Between the shoulder blades of an exoskeleton's wearer sits a metal plate from which the shoulder straps start. The wearer's back must not feel it.

- Plate: 37 mm high; flat for about 30 mm on either side of its middle, then bent backward, away from the wearer
- Two M5 button heads on its front face, 22 mm either side of the middle and 25 mm above its lower edge; each 9.5 mm across and 2.75 mm high
- The shoulder straps lie on the bent ends, with 10 mm pads of their own; at the plate's lower edge the straps begin about 38 mm either side of the middle, and the faces of their pads about 42 mm
- The lower edge presses most when the wearer leans back
- The screws must stay reachable with the pad in place
- Worn over clothes; the pad is wiped and sometimes replaced
- 100 a year

The pad has to keep the back off both the screw heads and the plate's edges without covering the screws. It therefore fits between the heads: their inner edges are 34.5 mm apart, and the pad is 32 mm wide.

At 10 mm thick it stands 7 mm above the heads, so the foam can be pressed well down before they are felt. It is 53 mm high. That puts 12 mm below the plate's lower edge, where leaning back presses most, and 4 mm above the upper one. On either side about 22 mm of the lower edge stays bare, up to the strap, and the gap between the pads' faces is about 26 mm. The edge lies about 10 mm behind those faces, deeper than the screw heads, but less once the foam is pressed. Whether a wearer who leans back feels it there must be tried. If so, below the heads the pad must widen to 60 mm, as far as the plate is flat.

A flat piece of foam is enough, since the plate is flat here. It is cut by laser, which needs no tool for so few pieces. The corners are rounded to 10 mm so that they don't catch on clothes and peel. It is stuck to the plate, and a worn one is pulled off and replaced.

The part in CadQuery (millimetres):

```python
"""Yoke pad. The yoke is the plate that it sticks to.

X is forward, Y to the wearer's left and Z up, from the middle of the hip axis:
the plate's front face is at x = -134, and its lower edge at z = 474.
"""

import cadquery as cq

POST_Y = 22
YOKE_X = -138
HARNESS_PAD_T = 10

YOKE_T = 4
YOKE_Z = (474, 511)


def make_yoke_pad():
    return flat(YOKE_X + YOKE_T, HARNESS_PAD_T, POST_Y - 6, YOKE_Z[0] - 12, YOKE_Z[1] + 4, 10)


def flat(x0, thick, half, z0, z1, r):
    """A plate across the trunk."""
    return (
        cq.Workplane("YZ", origin=(x0, 0, (z0 + z1) / 2))
        .rect(2 * half, z1 - z0)
        .extrude(thick)
        .edges("|X")
        .fillet(r)
    )


result = make_yoke_pad()
```
